Someone will hit this button with a palm, in a hurry and off centre, and the mower must stop. It travels 5 mm and carries a magnet to a sensor under a sealed floor.

z = 0 is the underside of the bezel that keeps it in.
- Bezel: 2 mm thick, opening 82.6 × 30.6 mm, corner radius 8.3.
- Well below: 88 × 36 mm, corner radius 11, floor at -15.5. Four ribs at -7 end the stroke; they stand against the long walls, 4 mm each side of the short centreline, and reach in to 14.2 mm from the long one.
- Two guide cheeks on the short centreline face each other: 11.7 mm apart at -10.2 and 12.0 at +3.3, where they end.
- Two springs, 7 mm outside and 6 inside, 26 mm each side of centre, stand 24.3 mm high on the floor.
- Magnet: 8 × 5 mm, on the centre, its lower face at -10.2 when released.

The button must stay proud of the bezel when down. Sun and rain. 20,000 a year.

Pushed at its front or rear edge, the button would tilt and stick. A central stem between the two cheeks prevents that: 11.4 mm at its tip, with the cheeks' taper and 0.15 mm of play each side, so it stays guided over the whole stroke. The cheeks don't stop it from tipping lengthwise; a push at either end is to be tested.

The cap is 82 × 30 mm, 0.3 mm inside the opening all round, and rises to +11. Pressed, it still stands 4 mm above the bezel. A flange 2 mm thick and 2.2 wide holds it under the bezel, and lands on the four ribs after exactly 5 mm.

Below, the cap is hollow, with 2 mm sides and a 2.2 mm roof at the height that the springs need. Two 4.4 mm pegs keep the springs in place. The stem is bored 8.3 mm for the magnet, which is glued in, and 7 mm above that, which lessens the sink in the roof but doesn't end it: the stem's wall is still 2.6 mm where it meets the 2.2 mm roof, and the pegs are solid and 4.5 mm thick there. Faint marks will show on top, so the mould needs a fine grain there to mask them. When pressed, the magnet stops 0.3 mm above the floor.

Red ASA, moulded, keeps its colour in the sun.

The part in build123d (millimetres):

```python
"""Stop button, placed as in the mower: the bezel's underside, z = 0 in the brief, is at z = 219 here, and the button's centre at y = -2."""

import math
from build123d import *

DRAFT = 1.0
FINE = 0.6
BEZEL_Z = 221.0
STOP_TOP = 230.0
STOP_TRAVEL = 5.0
STOP_Y, STOP_L, STOP_W, STOP_WELL_Z, STOP_SPRING_X = -2.0, 82.0, 30.0, 203.5, 26.0
STOP_FLANGE_Z, STOP_MAGNET_Z, STOP_MAGNET_L = BEZEL_Z - 4, STOP_WELL_Z + STOP_TRAVEL + 0.3, 5.0
STOP_STEM_D = 11.4


def both(points):
    """The points and their twins across the centreline."""
    return [(side * p[0], *p[1:]) for p in points for side in (1, -1)]


def oblong(width, length, radius=0.0, at=(0, 0)):
    return [(at[0] + i * width / 2, at[1] + j * length / 2, radius) for i, j in ((1, -1), (1, 1), (-1, 1), (-1, -1))]


def corners_of(corners):
    """Each corner with its radius, the ways to its neighbours, and +1 if it points outward."""
    points = [Vector(c[0], c[1]) for c in corners]
    area = sum(a.cross(b).Z for a, b in zip(points, points[1:] + points[:1]))
    for k, point in enumerate(points):
        back, on = (points[k - 1] - point).normalized(), (points[(k + 1) % len(points)] - point).normalized()
        yield point, (*corners[k], 0)[2], back, on, math.copysign(1, on.cross(back).Z * area)


def grown(corners, by):
    """The outline moved outward."""
    moved = []
    for point, radius, back, on, outward in corners_of(corners):
        point -= (back + on).normalized() * (outward * by / math.sin(math.radians(back.get_angle(on)) / 2))
        moved.append((point.X, point.Y, radius and max(radius + outward * by, 1.0)))
    return moved


def outline(corners):
    """The sketch of an outline with rounded corners."""
    bends = []
    for point, radius, back, on, _ in corners_of(corners):
        half = math.radians(back.get_angle(on)) / 2
        reach = radius / math.tan(half)
        bends.append((point + back * reach, point + (back + on).normalized() * (radius / math.sin(half) - radius), point + on * reach))
    edges = []
    for (start, middle, end), following in zip(bends, bends[1:] + bends[:1]):
        if (end - start).length > 1e-6:
            edges.append(Edge.make_three_point_arc(start, middle, end))
        if (following[0] - end).length > 1e-6:
            edges.append(Edge.make_line(end, following[0]))
    face = Face(Wire(edges))
    return face if face.normal_at().Z > 0 else -face


def laid(solid, along):
    """Turns what was drawn along z: along "X" a sketch is (y, z), along "Y" it is (x, z)."""
    return {"Z": solid, "X": solid.moved(Plane.YZ.location), "Y": solid.moved(Plane.XZ.location)}[along]


def prism(sketch, start, end, draft=DRAFT, edge=0.0, along="Z"):
    """An extrusion that has the sketch's size at start and narrows toward end, where its edge may be rounded."""
    start, end = (-start, -end) if along == "Y" else (start, end)
    face = (sketch if isinstance(sketch, Face) else outline(sketch)).moved(Pos(Z=start))
    solid = Solid.extrude(face, (0, 0, end - start))
    if draft:
        sides = [f for f in solid.faces() if abs(f.normal_at().Z) < 0.5]
        solid = solid.draft(sides, Plane((0, 0, start), z_dir=(0, 0, end - start)), draft)
    if edge:
        solid = solid.fillet(edge, solid.faces().sort_by(Axis.Z)[-1 if end > start else 0].edges())
    return laid(solid, along)


def peg(at, diameter, start, end, draft=FINE, along="Z"):
    """A round extrusion that has its diameter at start and narrows toward end."""
    start, end = (-start, -end) if along == "Y" else (start, end)
    base, height = Plane((at[0], at[1], start), x_dir=(1, 0, 0), z_dir=(0, 0, end - start)), abs(end - start)
    tip = diameter / 2 - height * math.tan(math.radians(draft))
    return laid(Solid.make_cone(diameter / 2, tip, height, base) if draft else Solid.make_cylinder(diameter / 2, height, base), along)


def pad(*args, **kwargs):
    add(prism(*args, **kwargs))


def pocket(*args, **kwargs):
    add(prism(*args, **kwargs), mode=Mode.SUBTRACT)


def cut(solids):
    add(solids, mode=Mode.SUBTRACT)


def bosses(*rows, draft=FINE, along="Z"):
    """Adds bosses, a row (places, diameter at the tip, root, tip) for each kind; they widen toward the root."""
    add([peg(at, diameter, tip, root, -draft, along) for places, diameter, root, tip in rows for at in places])


def holes(*rows, draft=0.0, along="Z"):
    """Cuts holes, a row (places, diameter at the mouth, mouth, floor) for each kind."""
    cut([peg(at, diameter, mouth, floor, draft, along) for places, diameter, mouth, floor in rows for at in places])


def cored(*rows, along="Z"):
    """Cuts deep holes, with draft."""
    holes(*rows, draft=FINE, along=along)


plan, flange = oblong(STOP_L, STOP_W, 8, (0, STOP_Y)), STOP_FLANGE_Z + 2
with BuildPart() as button:
    pad(plan, flange, STOP_TOP, FINE, edge=3)
    pad(grown(plan, 2.2), STOP_FLANGE_Z, flange, 0)
    pocket(grown(plan, -2), STOP_FLANGE_Z, STOP_TOP - 2.2, FINE, edge=1)
    bosses(
        ([(0, STOP_Y)], STOP_STEM_D, STOP_TOP - 2, STOP_MAGNET_Z),
        (both([(STOP_SPRING_X, STOP_Y)]), 4.4, STOP_TOP - 2, STOP_TOP - 8),
    )
    cored(([(0, STOP_Y)], 8.3, STOP_MAGNET_Z, STOP_MAGNET_Z + STOP_MAGNET_L), ([(0, STOP_Y)], 7, STOP_MAGNET_Z, STOP_TOP - 2.2))

result = button.part
```
